Fixed on a microscope's stage, this part guides the cross slide that moves specimens front to back. Datum: stage top at the optical axis, x right, y forward, z up, in mm.
- Stage: rear edge y -45; M2.5 threads at (-16.5, -41.5), (12.5, -41.5), (20, -32).
- Slide: flat underside at z 8.6, 16.8 wide, centred on x 33. Under it hangs a 60 degree dovetail, foot at z 6.4 from x 28.3 to 36.3, with a rib 4.6 wide down to z 5. A 1.3 gib goes on its right.
- Travel: 20 rearward. The slide's wall (x 40 to 45, down to z 0.8, rear face y -33 when forward) and a lug (front face y -66, x to 43, z 8.6 to 11.1) need stops.
- Drive: the slide's 12-tooth pinion, module 0.5, shift +0.3, x 36 to 40, axis z 5, y -28.7 when forward.
- The specimen holder and the slide's bar sweep z 3 and above, back to y -43.5; keep behind y -26.
- The slide's scale (right edge x 40.8, divisions from y -65.5 to -15.5 when forward, top z 14.2) needs an index.
- Loads: 100 N along y; a hand's 50 N down on the grip of the slide's X knob (x 76, y -17.5 when forward).
- 20,000 yearly.

Guide, rack, stops and index must keep their places to each other, so I make them one zinc die casting. Zinc reproduces module 0.5 teeth as cast, which saves a separate rack and its screws.

A 2.5 mm plate lies on the stage under the holder, held by three countersunk screws, and ends at y -27.2. The rack is sunk into its right side. Its teeth meet the pinion over 3.7 mm of width and run the full 20 mm of travel.

Behind the stage's edge stands a guide block 21 mm long and 15.6 mm wide, cored from below to keep the section even. Its top is cast with 0.4 mm to spare and milled to z 8.6. The dovetail slot is milled too and open at both ends for the cutter. It has 0.5 mm of relief under the dovetail, so the slide rests only on the block's top. Two M2 screws from the right set the gib.

A low ledge stops the slide's wall at y -53. The post beside it stops the lug and carries a notched index at the scale's height.

The neck between the stage's edge and the block is thickened to 4 mm from x 25.2 to 35.2, between y -44.5 and the block. The rack leaves only 10.3 mm of the neck's width at full thickness, and 50 N on the X knob bends it with 1.6 N m and twists it with 2.3 N m. At the plate's 2.5 mm that would make about 250 MPa, over zinc's yield of some 210 MPa. The thickening brings the neck's own stress down to about 110 MPa. It still clears the slide's rib at z 5 and stays 1 mm behind the slide's bar.

In front of the thickening the plate must stay 2.5 mm thick to pass under that bar, and the neck's load enters it there. Over the neck's 10.3 mm, 1.35 N m of bending alone makes about 125 MPa, and the twist adds to it before the load spreads into the wider plate. Whether this stays under yield is open. Before the die is cut, a milled zinc sample must carry 50 N on the X knob without taking a set.

The part in FreeCAD (millimetres):

```python
"""Mount."""

import FreeCAD as App
import Part
from FreeCAD import Vector
from math import pi, radians, tan

CLEAR = {1.6: 1.8, 2: 2.4, 2.5: 2.9, 3: 3.4}  # ISO 273 medium
SINK = 2.24  # ISO 10642 head, in diameters
STOCK = 0.4  # left on die castings for machining
WAY_ANGLE = 60
LEAN = 1 / tan(radians(WAY_ANGLE))
GIB_ROOM = 1.4
MODULE = 0.5
SHIFT = 0.3
SHORT_TIP = 0.9
TOOTH = pi * MODULE
MOUNT_T, MOUNT_FRONT, MOUNT_SCREWS = 2.5, -27.2, [(-16.5, -41.5), (12.5, -41.5), (20, -32)]  # flush, so that the holder passes over them
NECK_T, NECK_FRONT = 4, -44.5  # under the slide's rib and behind its bar
GUIDE_X, GUIDE_HALF, GUIDE_Y, GUIDE_H = 33, 7.8, (-74, -53), 8.6
STRIP_HALF = 4.7
STRIP_T = 2.2
RIB_HALF = 2.3
RIB_H = 1.4
DECK_HALF = 8.4
DECK_TOP = 13.6
WALL_X = (40, 45)
Y_AXLE = (-28.7, 5)
Y_TEETH = 12
Y_PINION_W = 4
SCALE_T = 0.61


def outline(x0, x1, y0, y1, z, r):
    """A rectangle at height z, with its corners rounded by r."""
    if not r:
        return Part.makePolygon([Vector(x, y, z) for x, y in ((x0, y0), (x1, y0), (x1, y1), (x0, y1), (x0, y0))])
    centres = [(x1 - r, y1 - r), (x0 + r, y1 - r), (x0 + r, y0 + r), (x1 - r, y0 + r)]
    arcs = [Part.makeCircle(r, Vector(x, y, z), Vector(0, 0, 1), 90 * k, 90 * k + 90) for k, (x, y) in enumerate(centres)]
    edges = []
    for k, arc in enumerate(arcs):
        edges += [Part.makeLine(arcs[k - 1].Vertexes[-1].Point, arc.Vertexes[0].Point), arc]
    return Part.Wire(edges)


def pad(x0, x1, y0, y1, z0, z1, draft=0, r=0):
    """A rectangular block from z0 to z1; it narrows by the draft on its way."""
    d = (z1 - z0) * tan(radians(draft))
    bottom = outline(x0, x1, y0, y1, z0, r)
    top = outline(x0 + d, x1 - d, y0 + d, y1 - d, z1, r - d if r else 0)
    return Part.makeLoft([bottom, top], True, True)


def across(plane, points, a, b):
    """A polygon on a plane, extruded from a to b along its normal."""
    if plane == "YZ":
        corners, way = [Vector(a, u, v) for u, v in points], Vector(b - a, 0, 0)
    else:
        corners, way = [Vector(u, a, v) for u, v in points], Vector(0, b - a, 0)
    return Part.Face(Part.makePolygon(corners + corners[:1])).extrude(way)


def tooth_gap(at, pitch_line, way):
    """One gap of a rack whose teeth point the given way, as (along, up)."""
    half = lambda h: TOOTH / 4 + 0.025 + h * tan(pi / 9)
    return [(at + s * half(h), pitch_line + way * h) for s, h in ((-1, 0.7), (-1, -1.25 * MODULE), (1, -1.25 * MODULE), (1, 0.7))]


DECK_LOW, WAY_RELIEF = GUIDE_H, 0.5  # the deck runs on the guide's top, and the strip clears the slot's floor
STRIP_Z = DECK_LOW - STRIP_T
Y_GIB_SCREWS = [(1.05, 3.5), (1.05, 17.5)]  # (up, along) from the gib's corner
Y_GIB_AT = (GUIDE_X + STRIP_HALF + WAY_RELIEF * LEAN - GIB_ROOM, GUIDE_Y[1], STRIP_Z - WAY_RELIEF)
Y_RACK_X, Y_RACK_Z = (WALL_X[0] - Y_PINION_W - 0.5, WALL_X[0] - 0.3), Y_AXLE[1] - MODULE * (Y_TEETH / 2 + SHIFT)
INDEX_X, INDEX_Y = (GUIDE_X + DECK_HALF + 0.3, 44.8), (-66, -61)


def mount_casting():
    x0, x1, tips = GUIDE_X - GUIDE_HALF, GUIDE_X + GUIDE_HALF, Y_RACK_Z + SHORT_TIP * MODULE
    mount = (
        pad(-30, x0 + 2, -45, -38, 0, MOUNT_T, 2, 1)
        .fuse(pad(x0, Y_RACK_X[1], GUIDE_Y[1] - 1, -38.5, 0, MOUNT_T, 2))
        .fuse(pad(9, Y_RACK_X[1], -40, MOUNT_FRONT, 0, MOUNT_T, 2))
        .fuse(pad(x0, Y_RACK_X[0] - 0.3, GUIDE_Y[1] - 1, NECK_FRONT, 0, NECK_T, 2))  # thickens the neck beside the rack
        .removeSplitter()
        .cut(pad(Y_RACK_X[0], x1, GUIDE_Y[1] - 1, MOUNT_FRONT, tips, MOUNT_T))
    )
    for k in range(-14, 2):
        mount = mount.cut(across("YZ", tooth_gap(Y_AXLE[0] + k * TOOTH, Y_RACK_Z, 1), Y_RACK_X[0], x1))
    return (
        mount.fuse(pad(x0, x1, *GUIDE_Y, 0, GUIDE_H + STOCK, 1, 0.8))
        .cut(pad(x0 + 2.6, x1 - 2.6, GUIDE_Y[0] + 2.6, GUIDE_Y[1] - 2.6, 0, 2.8, 3, 1))
        .fuse(pad(x1 - 1, INDEX_X[1], INDEX_Y[0], GUIDE_Y[1] + 0.1, 0, 4, 1))  # its front face is the rear stop
        .fuse(pad(*INDEX_X, *INDEX_Y, 0, DECK_TOP + SCALE_T, 1))  # index of the Y scale, and front stop
        .removeSplitter()
        .cut(across("YZ", [(-65.1, DECK_TOP + 1), (-63.5, DECK_TOP + 0.1), (-61.9, DECK_TOP + 1)], INDEX_X[0] - 0.2, INDEX_X[1]))
    )


def slot_section(relief):
    rib, floor = RIB_HALF + relief, STRIP_Z - relief
    side = [(rib, floor - RIB_H), (rib, floor), (STRIP_HALF + relief * LEAN, floor), (STRIP_HALF - STRIP_T * LEAN, DECK_LOW)]
    return [(GUIDE_X + x, z) for x, z in side] + [(GUIDE_X - x, z) for x, z in side[::-1]]


mount = (
    mount_casting()
    .cut(pad(20, INDEX_X[0] - 0.2, -80, -45, GUIDE_H, GUIDE_H + 1))
    .cut(across("XZ", slot_section(WAY_RELIEF), *GUIDE_Y))
)

# M2 gib screws, through the guide's wall into the slot
for up, along in Y_GIB_SCREWS:
    at = Vector(Y_GIB_AT[0], Y_GIB_AT[1] - along, Y_GIB_AT[2] + up)
    mount = mount.cut(Part.makeCylinder(2 / 2, 4.3, at, Vector(1, 0, 0)))

head = round(SINK * 2.5, 2) / 2
for x, y in MOUNT_SCREWS:
    at, down = Vector(x, y, MOUNT_T), Vector(0, 0, -1)
    hole = Part.makeCylinder(CLEAR[2.5] / 2, MOUNT_T + 1, at, down)
    mount = mount.cut(hole.fuse(Part.makeCone(head, 0, head, at, down)))

result = mount.removeSplitter()
Part.show(result)
```
